The wall round a machining head, seen from above. Sideways sizes count from the spindle's axis, forward sizes from its nose.

- Flat top and bottom sheets, 300 mm apart inside, are cut to this wall's outline and welded to it.
- Inside: sensor leads reach 163 mm to the left, a cable 183 mm to the right. A motor cable bends round 600 mm forward, up to 150 mm to the right.
- On the right, a column casing begins at 193 mm; its front is 205 mm forward. The head climbs past it.
- On the left, a guard's top rail comes as near as 192 mm, and 171 mm if the column runs 21 mm into its end buffer. A light curtain hangs 720 mm forward.
- The rear stays open to the work. The left side should cover the head to just behind the nose. The head passes the studs of stored tools, which begin 78 mm behind the nose.
- Operators stand before it. Chips, oil mist; no load but its weight.
- 40 a year.

The wall wraps three sides of the head and carries nothing, so it is a single 300 mm strip of 1.5 mm DC01, cut by laser, with a rolled front and two bent corners.

The left side stands 170 mm from the axis, between the sensor leads at 163 and the guard's rail at 192. If the column runs into its end buffer, the rail comes to 171 and only 1 mm is left, so this side may not stand further out. It runs back to 75 mm behind the nose, 3 mm short of the stored tools' studs. The right side stands at 258 mm and ends 220 mm forward, which is 15 mm before the casing. It overlaps the casing by 65 mm sideways, so the gap can't be seen into from the front.

The front is bowed to a radius of 624 mm and reaches 615 mm forward at its middle. The motor cable decides that: 150 mm to the right the bow has already fallen back 9 mm, and about 4 mm is left over the cable.

The bow also stiffens a thin sheet that would drum if flat. The corners have 25 mm radii, because people work beside them.

The model, in build123d:

```python
"""Head cover. x runs to the right and z up, both from the spindle's axis; y runs backward, and the spindle's nose is at y = -275."""

import math
from build123d import *

SHROUD_X, SHROUD_Y, SHROUD_Z, SHROUD_T = (-170, 258), (-890, -200), (-128, 175), 1.5
SHROUD_NOTCH, SHROUD_BOW, SHROUD_CORNER = -495, 18, 25


def span(pair):
    return pair[1] - pair[0]


def mid(pair):
    return (pair[0] + pair[1]) / 2


def outline(*corners):
    """A polygon; a corner's third number is its radius."""
    with BuildSketch() as sketch:
        turn = sum(a[0] * b[1] - a[1] * b[0] for a, b in zip(corners, corners[1:] + corners[:1]))
        Polygon(*[c[:2] for c in corners][:: 1 if turn > 0 else -1], align=None)
        for x, y, radius in [c for c in corners if len(c) == 3]:
            fillet(sketch.vertices().sort_by_distance((x, y, 0))[0], radius)
    return sketch.sketch


def folded(t, *corners):
    """The section of a sheet: its outside runs through the corners, the metal lies on their left, and the inner radius is t or a corner's third number."""
    ways = [(Vector(b[:2]) - Vector(a[:2])).normalized() for a, b in zip(corners, corners[1:])]
    outer, inner = [], []
    for corner, a, b in zip(corners, ways[:1] + ways, ways + ways[-1:]):
        inside = Vector(corner[:2]) + Vector(-a.Y - b.Y, a.X + b.X) * (t / (1 + a.dot(b)))
        radius, turn = (corner[2:] or [t])[0], a.cross(b).Z
        outer.append((*corner[:2], radius + t * (turn > 0))[: 3 if abs(turn) > 1e-6 else 2])
        inner.append((inside.X, inside.Y, radius + t * (turn < 0))[: 3 if abs(turn) > 1e-6 else 2])
    return outline(*outer, *inner[::-1])


def shroud_plan():
    """The outside of the head cover from its left end, round the bowed front, to the column."""
    bow, half = math.radians(SHROUD_BOW), span(SHROUD_X) / 2
    flat = 4 + SHROUD_CORNER * math.tan((math.pi / 2 - bow) / 2)
    radius = (half - flat * math.cos(bow)) / math.sin(bow)
    tip = SHROUD_Y[0] - radius * (1 / math.cos(bow) - 1)
    side = tip + half * math.tan(bow)
    return [(SHROUD_X[0], SHROUD_Y[1]), (SHROUD_X[0], side, SHROUD_CORNER), (mid(SHROUD_X), tip, radius), (SHROUD_X[1], side, SHROUD_CORNER), (SHROUD_X[1], SHROUD_NOTCH)]


corners = [(x, y, *[v - SHROUD_T for v in r]) for x, y, *r in shroud_plan()]
with BuildPart() as part:
    extrude(Plane.XY.offset(SHROUD_Z[0] + SHROUD_T) * folded(SHROUD_T, *corners), amount=span(SHROUD_Z) - 2 * SHROUD_T)

result = part.part
```
